Nine blades of a suction fan's impeller need a cover on their intake side, so that air can't slip over their edges at 24,000 rpm. On a height scale with the intake at the bottom, the blades hang from a back plate of PBT-GF30, 35.5 mm in radius, at 54.5; their lower edges rise from 47.4 at a radius of 13.7 mm to 50.4 at 34.2, with a notch 0.4 deep at 24.6. Each edge also carries an energy director 0.3 high, which melts in welding and isn't counted in these heights. The fixed housing below has a throat of 12.5 mm radius up to 45, then a cone that reaches 48.5 at a radius of 36.5. The shroud turns with the blades and must not touch the housing; air enters through its middle, and material is taken off its rim for balance. The air is damp. We need 60,000 a year.

The shroud has to become one piece with the blades, so it takes their material, PBT with 30% glass, and is welded on ultrasonically. At the rim the speed is 2513 rad/s x 0.0355 m = 89 m/s, and a free ring there bears 1530 x 89² = 12 MPa, which this plastic stands.

Its face follows the blades' edges, and a ridge 0.4 mm high at a radius of 24.6 enters their notches. At first the energy directors hold the disc 0.3 mm off, so the ridge stands only 0.1 mm deep in the notches, with nearly 0.4 mm of play to each side; its sloping flanks centre the shroud as the directors melt.

The disc is 1.3 mm thick and runs about 0.9 mm over the housing's cone. At the intake it turns down into a neck, 11.7 mm in radius at its end, inside the 12.5 mm throat. The narrow ring gap, 0.6 to 0.75 mm beside the neck and 0.45 mm at its closest, where the housing's throat meets its cone, holds back air that would return from the rim to the intake.

The outermost 1.3 mm lies beyond the blades and can be notched to balance the wheel. The round shape leaves the mould along its axis.

The model, in FreeCAD:

```python
"""Impeller shroud."""

import FreeCAD as App
import Part
from FreeCAD import Vector

IMPELLER_R = 35.5
IMPELLER_T = 1.3
EYE_R = 10.7
SHROUD_Z = (47.4, 50.6)
NECK_Z = 42.5
SHROUD_R = EYE_R + 3  # where the shroud's cone starts


def shroud_face():
    """(radius, level) of the shroud's inner face, with the ridge that centres the blades."""
    level = lambda r: SHROUD_Z[0] + (r - SHROUD_R) * (SHROUD_Z[1] - SHROUD_Z[0]) / (IMPELLER_R - SHROUD_R)
    ridge = (SHROUD_R + IMPELLER_R) / 2
    return [(r, level(r) + rise) for r, rise in ((IMPELLER_R, 0), (ridge + 0.7, 0), (ridge + 0.2, 0.4), (ridge - 0.2, 0.4), (ridge - 0.7, 0), (SHROUD_R, 0))]


low, high = SHROUD_Z
profile = [(EYE_R - 0.1, NECK_Z), (EYE_R + 1, NECK_Z), (EYE_R + 1.2, low - 2.2), (SHROUD_R, low - IMPELLER_T), (IMPELLER_R, high - IMPELLER_T),
           *shroud_face(), (EYE_R + 0.8, low - 0.9), (EYE_R, low - 2)]
points = [Vector(r, 0, z) for r, z in profile]
face = Part.Face(Part.makePolygon(points + points[:1]))
shroud = face.revolve(Vector(0, 0, 0), Vector(0, 0, 1), 360)

result = shroud
Part.show(result)
```
